A rod actuator bends the robot's elbow by pulling and pushing on the upper arm, which is a steel weldment. Design the plate that takes its force into the arm. Two of them stand either side of the actuator's eye, which is 29 mm wide.

Datum is the elbow axis, x along the arm, y up, in mm.

- Elbow tube, 32 mm outside, passes through at (0, 0).
- Actuator pin, 12 mm, at (146, -42).
- A 30 mm square cross tube rests on the plates, from x = 155 to 185, underside at y = 55.
- A camera platform rests on them from x = -37 to 57, underside also at y = 55.

The rod can push or pull 26.7 kN at its current limit, shared by the pair. The arm is painted and works outdoors. 60 a year.

The pin's force has to reach the elbow tube and the cross tube, and both lie in the plane of one flat plate. So the lug is 10 mm S355, cut by laser and welded at both.

Each lug takes 13.3 kN. The eye has a radius of 15 mm round the 12 mm hole, which leaves 9 mm either side: 13,300 / (2 x 9 x 10) = 74 MPa against 355. The pin holes are reamed in line after welding, since the heat would pull two finished holes apart.

The top edge is straight at y = 55, from x = -31 to 183. Cross tube and camera platform both sit on it, and one cut sets their height. Round the elbow tube the plate has a radius of 25 mm, and the hole is 0.3 mm larger than the tube so that it slides on before welding. A three-cornered window takes out the middle of the plate and saves weight.

CAD program (CadQuery, mm):

```python
"""Elbow lug."""

import math
import cadquery as cq

LEAD_IN = 0.5
LUG_T = 10
ROD_PIN_D = 12
WELD_PLAY = 0.3
ELBOW_TUBE_D = 32
CROSS_TUBE, CROSS_TUBES, CROSS_Y = 30, (170, 255), 70
DECK_Y = CROSS_Y - CROSS_TUBE / 2
ELBOW_LEVER = (146, -42)
PAN_X = 10
PEDESTAL = 94


def towards(angle, length):
    return length * math.cos(math.radians(angle)), length * math.sin(math.radians(angle))


def leaving_angles(circles):
    """Where a band that runs anticlockwise round circles (x, y, radius) leaves each; a negative radius is a hollow."""
    return [math.degrees(math.atan2(y1 - y0, x1 - x0) - math.acos((r0 - r1) / math.hypot(x1 - x0, y1 - y0))) for (x0, y0, r0), (x1, y1, r1) in zip(circles, circles[1:] + circles[:1])]


def rim(circle, angle):
    dx, dy = towards(angle, circle[2])
    return circle[0] + dx, circle[1] + dy


def wrap(circle, start, end):
    return (end - start) % 360 if circle[2] > 0 else -((start - end) % 360)


def around(circles, plane="XY"):
    """An outline that runs anticlockwise round circles (x, y, radius); a negative radius is a hollow."""
    angles = leaving_angles(circles)
    outline = cq.Workplane(plane).moveTo(*rim(circles[0], angles[-1]))
    for k, circle in enumerate(circles):
        start, end = angles[k - 1], angles[k]
        if k:
            outline = outline.lineTo(*rim(circle, start))
        outline = outline.threePointArc(rim(circle, start + wrap(circle, start, end) / 2), rim(circle, end))
    return outline.close()


lug = (
    around([(0, 0, 25), (*ELBOW_LEVER, 15), (CROSS_TUBES[0] + 13, DECK_Y - 2, 2), (PAN_X - PEDESTAL / 2 + 6, DECK_Y - 2, 2)])
    .extrude(LUG_T)
    .cut(around([(52, 14, 22), (128, -4, 15), (142, 24, 14)]).extrude(LUG_T))
    .copyWorkplane(cq.Workplane("XY", origin=(0, 0, LUG_T)))
    .pushPoints([(0, 0)])
    .hole(ELBOW_TUBE_D + WELD_PLAY)
    .pushPoints([ELBOW_LEVER])
    .hole(ROD_PIN_D)
)

# lead-in at both ends of the pin hole
lug = lug.edges("%CIRCLE").edges(cq.selectors.RadiusNthSelector(1)).chamfer(LEAD_IN)

result = lug
```
